Please design the post that ends the slewing of a hand-guided arm. Two level plates face each other 35 mm apart and turn about a common upright axis. One post stands on the lower plate and two hang from the upper one, all 148 mm from the axis, so that they meet at the ends of the swing. At each place the plate is 20 mm thick and has an M10 through thread. A bearing ring, 250 mm outside, sits between the plates on the same axis.

The two hanging posts each carry a polyurethane sleeve of 23 mm bore, 32 mm outside and 28 mm long, which has to stay on by its own stretch. A 150 N push 2 m out on the arm puts 2 kN sideways on a post. It works indoors, in dust. We need 60 a year, all alike.

All three places can share one plain turned post, drilled and parted from free-cutting steel bar and zinc plated.

The diameter is 24 mm, which stretches the 23 mm sleeve by 1 mm and holds it. The length is 28 mm, the same as the sleeve. In a 35 mm gap this leaves 7 mm to the opposite plate, and two facing posts overlap by 21 mm.

An M10 cap screw passes through an 11 mm hole. Its 10 mm high head sits in a counterbore 18 mm wide and 11 mm deep, so nothing stands out toward the other plate. That leaves 17 mm under the head, and a 35 mm screw has 18 mm of thread in the 20 mm plate.

The side load is taken by friction under the post. About 25 kN of preload at a friction of 0.15 holds 3.7 kN, against the 2 kN asked for.

The part in FreeCAD (millimetres):

```python
"""Stop post."""

import FreeCAD as App
import Part
from FreeCAD import Vector

CLEAR = {3: 3.4, 4: 4.5, 5: 5.5, 6: 6.6, 8: 9, 10: 11, 12: 13.5}
STOP_POST_D = 24
STOP_POST_H = 28
STOP_POST_SINK = 11


def hole(shape, top, d, depth):
    return shape.cut(Part.makeCylinder(d / 2, depth, Vector(0, 0, top - depth)))


def counterbored(shape, top, d, depth, sunk):
    shape = hole(shape, top, CLEAR[d], depth)
    return hole(shape, top, {4: 8, 6: 11, 8: 15, 10: 18}[d], sunk)


post = Part.makeCylinder(STOP_POST_D / 2, STOP_POST_H)
post = counterbored(post, STOP_POST_H, 10, STOP_POST_H, STOP_POST_SINK)

result = post
Part.show(result)
```
